A hand-moved guide leads garden hose onto a drum. It is a base and this top, with six balls caged between them for the hose to roll on. The datum is the hose's axis in the plane where the two meet.

- Base: 110 mm wide, reaching 73 mm forward and 66 mm back, with both front corners cut off by 32 mm. Screws for 4.2 mm tapping threads come up through it at ±20 mm, 59 mm forward, and at ±21 mm, 49 mm back.
- Balls: 24 mm, centred in the plane on a 33 mm radius, the first one straight back.
- Hose: 18 mm outside, pulled at up to 45 degrees from the axis. It presses sideways with about 65 N.
- The user pushes the guide along with a bare hand.
- Strong sun, rain, grit.
- 30,000 a year.

A visible piece in strong sun that is handled at every use: I mould it in ASA, which keeps its colour and toughness outdoors. It is a shell with 2.5 mm walls, open at the parting plane, so the mould needs no slides.

The throat has a 29 mm radius. The balls reach in to 21 mm, so the hose meets them first. The top is only 17 mm high and its mouth is rounded to 6 mm. A hose then stays on the balls to about 45 degrees forward or back, but only about 25 degrees sideways, between two balls; beyond that it slides on the rounded edge.

A round wall cages each ball. A rib from each cage to the outer wall backs it against the hose's 65 N, and another keeps the ball down.

Four bosses, 8.6 mm wide with 3.3 mm pilot holes, take the screws from below, so none show. A ridge 9 mm high along the back gives the fingers a hold.

The part in CadQuery (millimetres):

```python
"""Guide top."""

import math
import cadquery as cq

DRAFT = 0.6
THIN = 2.5
RIB = 1.6
PILOT = 3.3
BOSS_D = 8.6
FIT = 0.3
GUIDE_HALF, GUIDE_FRONT, GUIDE_BACK, GUIDE_CORNER = 55, -73, 66, 32
GUIDE_TOP = 17
GUIDE_RIDGE = 9
RIDGE_FOOT = 54
THROAT_R, THROAT_DRAFT, THROAT_FLARE, BALL_D, BALL_RING, BALLS = 29, 3, 6, 24, 33, 6
GUIDE_SCREWS = [(s * x, y) for s in (-1, 1) for x, y in ((20, -59), (21, 49))]


def slope(height, angle=DRAFT):
    """What a drafted wall leans over that height."""
    return abs(height) * math.tan(math.radians(angle))


def turned(*outline):
    """A closed outline of (radius, height), turned about Z."""
    return cq.Workplane("XZ").polyline(outline).close().revolve(360, (0, 0, 0), (0, 1, 0))


def post(d, height, angle=DRAFT):
    """A drafted boss or hole along Z, d across at the seam and wider toward its end."""
    return turned((0, 0), (d / 2, 0), (d / 2 + slope(height, angle), height), (0, height))


def rib(a, b, tip, root, thick=RIB, angle=DRAFT):
    """A drafted rib along X from a to b, that thick at the height of its tip."""
    foot = thick / 2 + slope(root - tip, angle)
    return (
        cq.Workplane("YZ", origin=(a, 0, 0))
        .polyline([(-thick / 2, tip), (thick / 2, tip), (foot, root), (-foot, root)])
        .close()
        .extrude(b - a)
    )


def copies(points, body):
    """The body at each of the points."""
    return points.eachpoint(lambda loc: body.val().moved(loc))


def guide_body(inset):
    """Half of the guide as a solid, or the room inside it, standing on the seam."""
    half, front, back = GUIDE_HALF - inset, GUIDE_FRONT + inset, GUIDE_BACK - inset
    corner = GUIDE_CORNER - (2 - math.sqrt(2)) * inset  # keeps the slanted walls as thick as the others
    right = [(half - corner, front), (half, front + corner), (half, back)]
    outline = right + [(-x, y) for x, y in reversed(right)]
    top, foot = GUIDE_TOP - inset, RIDGE_FOOT + inset * 0.7

    section = cq.Sketch().polygon(outline + outline[:1]).vertices().fillet(5 - inset)
    body = cq.Workplane().placeSketch(section).extrude(top + GUIDE_RIDGE, taper=2)

    # a finger ridge stays along the back
    scoop = (
        cq.Workplane("YZ")
        .polyline([(-99, top), (foot, top), (foot + 6, top + 2 * GUIDE_RIDGE), (-99, top + 2 * GUIDE_RIDGE)])
        .close()
        .extrude(GUIDE_HALF, both=True)
        .edges("|X")
        .fillet(1.5 + inset)
    )
    body = body.cut(scoop).faces(">Z").edges("<Y").fillet(3.6 - inset)

    if not inset:
        walls = body.faces().filter(lambda f: f.BoundingBox().zmin < 1 < f.BoundingBox().zmax)
        body = walls.edges().filter(lambda e: e.BoundingBox().zmin > 1).fillet(3)

    return (
        body.cut(post(2 * (THROAT_R + inset), GUIDE_TOP, THROAT_DRAFT))
        .edges(cq.selectors.NearestToPointSelector((0, 0, top)))
        .fillet(THROAT_FLARE - inset)
    )


balls = cq.Workplane().polarArray(BALL_RING, 90, 360, BALLS)
screws = cq.Workplane().pushPoints(GUIDE_SCREWS)

# a hollow half, with a cage for each ball and a window through which it stands into the throat
cage = BALL_D + 2 * FIT
cage_wall = turned(
    (cage / 2 + FIT, 0),
    (cage / 2 + FIT + RIB, 0),
    (cage / 2 + 2.1, GUIDE_TOP),
    (cage / 2 + 0.1, GUIDE_TOP),
)
room = (
    guide_body(THIN)
    .cut(copies(balls, cage_wall))
    .cut(copies(balls, rib(cage / 2 + 1, GUIDE_HALF, 0, GUIDE_TOP + GUIDE_RIDGE)))  # backs the cage against the hose
)
top = guide_body(0).cut(room).cut(copies(balls, cq.Workplane().sphere(cage / 2)))

# a rib holds each ball down
top = top.union(copies(balls, rib(-2, BALL_D / 2 + 1.5, BALL_D / 2 + 0.5, GUIDE_TOP - THIN)))

top = top.union(copies(screws, post(BOSS_D, GUIDE_TOP - THIN)))
top = top.cut(copies(screws, post(PILOT, GUIDE_TOP - THIN, -DRAFT)))

result = top
```
